Close to the floor, a thin curved apron closes the gap under a round hospital robot. This part hangs the apron from the base plate, whose underside is 124 mm above the floor and has an M4 thread 212 mm from the robot's axis. The apron's inner face has a radius of 245 mm, and its M4 screw comes from outside, 33 mm above the floor. A shoe may push the apron's lower edge, 14 mm up, inward with 50 N. Floors are mopped with disinfectant. Yearly need: 1,800.

A shoe's push makes this a small cantilever more than 100 mm long, so I use steel: an L of S235, 4 mm thick and 20 mm wide, laser-cut, folded once and zinc plated against the mop water.

The weakest section is at the 5 mm hole in the foot, where 15 mm of width remains. There 50 × 108 = 5,400 N mm over 40 mm³ gives 135 MPa, safely under the steel's 235.

The same 4 mm holds nearly six turns of an M4 thread, so the apron's screw needs no nut behind it. The flat leg stands at 244.8 mm. Across 20 mm the apron's curve falls away by 0.2 mm, so the leg's two edges just touch it and leave a 0.2 mm gap at the screw between them. Once tight, the screw can pull the apron flat there, but the leg stops it after that 0.2 mm.

The model, in build123d:

```python
"""Apron bracket."""

import math
from build123d import *

UP = (0, 0, 1)
DOWN = (0, 0, -1)
FRONT = (0, -1, 0)
CUT = Mode.SUBTRACT


def at(x, y, z, way=UP):
    """A place whose z points along way: for a screw, toward its head."""
    return Plane((x, y, z), z_dir=way).location


def on(frames, places):
    return [frame * place for frame in frames for place in places]


APRON_Z, APRON_R, APRON_T = (14, 60), 247, 2
CHASSIS = (124, 130)
BRACKET_W = 20
BRACKET_T = 4
APRON_BRACKET_SCREW, APRON_SCREW = at(0, -212, CHASSIS[0] - BRACKET_T, DOWN), at(0, -APRON_R, 33, FRONT)


def outline(points, plane=Plane.XY):
    """A closed sketch through (u, v) or, where the corner is rounded, (u, v, radius)."""
    with BuildSketch(plane) as shape:
        with BuildLine():
            Polyline([point[:2] for point in points], close=True)
        make_face()
        for u, v, *radius in points:
            if radius:
                fillet(shape.vertices().sort_by_distance((u, v, 0))[0], radius[0])
    return shape.sketch


def headings(line):
    ways = [(Vector(b[:2]) - Vector(a[:2])).normalized() for a, b in zip(line, line[1:])]
    return zip(line, [ways[0], *ways], [*ways, ways[-1]])


def inset(line, wall):
    """The line that runs one wall to the left of the given one."""
    points = []
    for (u, v, *radius), before, after in headings(line):
        shift = Vector(-before.Y - after.Y, before.X + after.X) * wall / (1 + before.dot(after))
        points.append((u + shift.X, v + shift.Y, *(r - math.copysign(wall, before.cross(after).Z) for r in radius)))
    return points


def walled(line, wall, plane=Plane.XZ):
    return outline(line + inset(line, wall)[::-1], plane)


def folded(line, thickness, plane=Plane.XY):
    """The section of a sheet that lies left of the line, bent with an inside radius of one thickness."""
    bends = [(*point, thickness * (2 if before.cross(after).Z > 0 else 1)) for point, before, after in headings(line)]
    return walled([line[0], *bends[1:-1], line[-1]], thickness, plane)


def barrel(d, z0, z1, places=(Pos(),), mode=Mode.ADD):
    with Locations(on(places, [Pos(0, 0, (z0 + z1) / 2)])):
        Cylinder(d / 2, abs(z1 - z0), mode=mode)


def holes(d, places, depth=40):
    barrel(d, 0.5, -depth, places, CUT)


face = -(APRON_R - APRON_T - 0.2) + BRACKET_T
with BuildPart() as bracket:
    extrude(folded([(face, APRON_Z[0] + 8), (face, CHASSIS[0] - BRACKET_T), (-204, CHASSIS[0] - BRACKET_T)], BRACKET_T, Plane.YZ), BRACKET_W / 2, both=True)
    holes(5, [APRON_BRACKET_SCREW], 5)
    holes(4, [APRON_SCREW], 12)

result = bracket.part
```
